A splicer's oven shrinks a protective sleeve over each fibre joint. This part holds the sleeve and spreads the heat.

- Datum: centre of the oven, on the plane of the two screw seats.
- Screw seats for 2.2 mm screws with 4.2 mm heads at x ±35.5, y 4.4 mm.
- Sleeves are 40 or 60 mm long and up to 3.8 mm thick. Cable up to 3 mm thick runs straight out at both ends along y = 0, its axis 2.5 mm above the datum.
- Room above the datum: 78 x 9 mm and 7.5 mm high, with a pocket 7.4 x 6.6 mm round each screw.
- Room below the datum, for the foil: a central recess 62 mm long, 8 mm wide and 2 mm deep.
- A 36 W adhesive foil heater, 60 mm long and 0.25 mm thick, is stuck to the outside.
- It cycles between ambient and 230 °C and must heat quickly and evenly.
- One per instrument, 8,000 a year.

Quick, even heating asks for little mass and good conduction, so I stamp and bend the trough from 0.6 mm aluminium 5052. It weighs about 1.8 g: 200 K of heating takes some 320 J, or 9 s at 36 W.

It is a U, 62 mm long, so a 60 mm sleeve lies inside from end to end. The inside is 5.6 mm wide for a 3.8 mm sleeve, and the sides stand 5.6 mm high, which gives the foil three faces to heat. The inner bend radius equals the sheet thickness.

The floor continues flat at both ends to 77 mm overall, and a tab at each end reaches sideways to its screw. The screw heads then stay beside the 3 mm cable and not under it.

Between the screws, 71 mm of aluminium grows by 71 x 24e-6 x 210 = 0.36 mm. One hole is round, 2.3 mm, and fixes the trough. The other is a 3 x 2.3 mm slot, which leaves the screw 0.4 mm each way, so the trough doesn't buckle.

The part in CadQuery (millimetres):

```python
"""Trough."""

import cadquery as cq

TROUGH_SCREWS = (35.5, 4.4)
TROUGH_T, TROUGH_LEGS = 0.6, (4.4, 4.4, 4.4)


def pair(u, v):
    return [(u, v), (-u, v)]


TROUGH_L, TROUGH_TAB, TROUGH_SLOT = 62, 6, (3, 2.3)


def gutter(length, t, r, leg, z=0):
    """A strip folded to a U along x, its underside at z."""
    base = TROUGH_LEGS[1]
    outer = (
        cq.Workplane("XY", origin=(0, 0, z))
        .box(length, base + 2 * (r + t), leg + r + t, centered=(True, True, False))
        .edges("|X and <Z")
        .fillet(r + t)
    )
    inner = (
        cq.Workplane("XY", origin=(0, 0, z + t))
        .box(length, base + 2 * r, leg + r, centered=(True, True, False))
        .edges("|X and <Z")
        .fillet(r)
    )
    return outer.cut(inner)


(leg, base, _), (x, y) = TROUGH_LEGS, TROUGH_SCREWS
tab_end = y + 5.4 / 2

plate = (
    cq.Workplane("XY")
    .rect(2 * x + TROUGH_TAB, base)
    .extrude(TROUGH_T)
    .pushPoints(pair(x, tab_end / 2))
    .rect(TROUGH_TAB, tab_end)
    .extrude(TROUGH_T)
    .edges("|Z and >Y")
    .fillet(0.5)
)

screw_hole = cq.Workplane("XY").center(x, y).circle(TROUGH_SLOT[1] / 2).extrude(1)
screw_slot = cq.Workplane("XY").center(-x, y).slot2D(*TROUGH_SLOT).extrude(1)

result = (
    gutter(TROUGH_L, TROUGH_T, TROUGH_T, leg)
    .union(plate)
    .cut(screw_hole)
    .cut(screw_slot)
)
```
